This is the left outer wall of a flat-pack wardrobe. Heights are from the floor, depths from the carcass front.

- Joins a top board at 2,121–2,139 mm and a bottom board at 94–112 mm, both 580 mm deep.
- Below the bottom, joins a front rail (depth 0–18 mm) and a base rail (541–557 mm), both at heights of 28–94 mm.
- Its front edge carries a pilaster from 94 to 2,139 mm high.
- Inside, at the front, it carries a 22 mm thick, 64 mm deep hinge batten with a 7 kg door.
- Four shelves rest on 5 mm pins at depths of 101 and 549 mm, at heights of 512, 896, 1,280 and 1,664 mm, movable by at least 25 mm each way.
- A 3 mm back is nailed to the rear edge. Two 4 mm glides go underneath.
- Load: about 600 N downwards, 50 N per pin.
- The outer face is on show. Assembly by screwdriver.
- At most 20 kg; carton 2,400 × 650 mm. 6,000 a year.

The load is small for a full-height board, so weight and joint depth choose the thickness. I use 16 mm MDF, sawn to 580 × 2,135 mm, bored and painted. It weighs about 15 kg; 22 mm would pass 20 kg.

The board runs from the glides to the top board's upper face, so top, bottom and rails all butt against its inside. Their bolts take 5 mm holes 12 mm deep, leaving 4 mm, and their dowels take 8 mm holes 11 mm deep. Nothing breaks through the outer face.

Three cams pull the pilaster onto the front edge. Their pockets open inwards, 34 mm from that edge, where the batten later covers them. They are 12.5 mm deep and leave 3.5 mm.

Each shelf pin has three holes at a 32 mm pitch, 24 in all, which gives one step up and one down. Ten pilot holes take the batten's screws.

The part in CadQuery (millimetres):

```python
"""Left side."""

import cadquery as cq

HEIGHT = 2200
DEPTH = 580
BOARD = 16
DECK_T = 18  # top and bottom
SIDE_SET = 3  # the sides stand this far inside the pilasters' outer edges
GLIDE_H = 4
GLIDE_IN = 90
BATTEN_W = 64
FRONT_RAIL_T = 18  # bears the bottom's front edge and holds the plinth
PLINTH_H = 90
PILASTER_W = 41
CORNICE_H = 45
PITCH, SETBACK = 32, 37
PIN_D = 5
PIN_HOLE = 10
PIN_ROWS = (BATTEN_W + SETBACK, SETBACK + 16 * PITCH)
PIN_LEVELS = [(16 + 12 * k) * PITCH for k in range(4)]
CAM_D, CAM_HOLE, CAM_B, CAM_AXIS = 15, 12.5, 34, 8  # 15 mm cam, 34 mm bolt, which runs 8 under the cam's face in every board
BOLT_PILOT, BOLT_HOLE, BOLT_BORE = 5, 12, 8
DOWEL_D = 8
DOWEL_L = 30
DOWEL_IN = 10
DOWEL_AIR = 1
HINGE_LEVELS = [k * 14 * PITCH for k in range(-2, 3)]
BATTEN_SCREWS, BATTEN_SCREW_Y = [z + s * 2 * PITCH for z in HINGE_LEVELS for s in (-1, 1)], 44
CARCASS_ROWS = (PIN_ROWS[0], PIN_ROWS[1] - PITCH), (PIN_ROWS[0] - PITCH, PIN_ROWS[1])  # a joint's cams, then its dowels
PILASTER_ROWS = (-29 * PITCH, 0, 29 * PITCH), (-28 * PITCH, 28 * PITCH)
BASE_LEVELS = (74, 74 - PITCH)
SCREW_SIZES = {"Fitting screw": (3.5, 15, 2.5), "Batten screw": (4, 35, 3)}  # diameter, length, pilot
BASE_Z, TOP_Z = GLIDE_H + PLINTH_H, HEIGHT - CORNICE_H - BOARD
MID_Z = (BASE_Z + TOP_Z) / 2
BATTEN_T = PILASTER_W - SIDE_SET - BOARD
BASE_Y = PIN_ROWS[1]

SIDE_H = TOP_Z - GLIDE_H
FLOOR = -(TOP_Z + GLIDE_H) / 2  # the floor's height in the board's frame
FRONT = -DEPTH / 2

# Each workplane counts y from the front edge and z from the floor
inner_face = cq.Workplane("YZ", origin=(BOARD / 2, FRONT, FLOOR))
front_edge = cq.Workplane("XZ", origin=(0, FRONT, FLOOR))
bottom_edge = cq.Workplane("YX", origin=(0, FRONT, -SIDE_H / 2))

# Bottom, top and base rails
deck_levels = (BASE_Z + DECK_T - CAM_AXIS, TOP_Z - DECK_T + CAM_AXIS)
bolts = [(y, z) for z in deck_levels for y in CARCASS_ROWS[0]] + [(BASE_Y, BASE_LEVELS[0])]
dowels = [(y, z) for z in deck_levels for y in CARCASS_ROWS[1]] + [(BASE_Y, BASE_LEVELS[1])]
dowels += [(FRONT_RAIL_T / 2, z) for z in BASE_LEVELS]

# Shelf pins, hinge batten and glides
pins = [(y, z + k * PITCH) for z in PIN_LEVELS for y in PIN_ROWS for k in (-1, 0, 1)]
batten_screws = [(BATTEN_SCREW_Y, MID_Z + z) for z in BATTEN_SCREWS]
glide_screws = [(y + s * PITCH / 2, 0) for y in (GLIDE_IN, DEPTH - GLIDE_IN) for s in (-1, 1)]
_, batten_screw_l, batten_pilot = SCREW_SIZES["Batten screw"]
_, glide_screw_l, glide_pilot = SCREW_SIZES["Fitting screw"]

result = (
    cq.Workplane("XY")
    .box(BOARD, DEPTH, SIDE_H)
    # Inner face
    .copyWorkplane(inner_face)
    .pushPoints(bolts)
    .hole(BOLT_PILOT, BOLT_HOLE)
    .pushPoints(dowels)
    .hole(DOWEL_D, DOWEL_IN + DOWEL_AIR)
    .pushPoints(pins)
    .hole(PIN_D, PIN_HOLE)
    .pushPoints(batten_screws)
    .hole(batten_pilot, batten_screw_l - BATTEN_T)
    .pushPoints([(CAM_B, MID_Z + z) for z in PILASTER_ROWS[0]])
    .hole(CAM_D, CAM_HOLE)
    # Front edge, to the pilaster
    .copyWorkplane(front_edge)
    .pushPoints([(0, MID_Z + z) for z in PILASTER_ROWS[0]])
    .hole(BOLT_BORE, CAM_B)
    .pushPoints([(0, MID_Z + z) for z in PILASTER_ROWS[1]])
    .hole(DOWEL_D, DOWEL_L - DOWEL_IN + DOWEL_AIR)
    # Bottom edge, for the glides
    .copyWorkplane(bottom_edge)
    .pushPoints(glide_screws)
    .hole(glide_pilot, glide_screw_l - (GLIDE_H - 1))
)
```
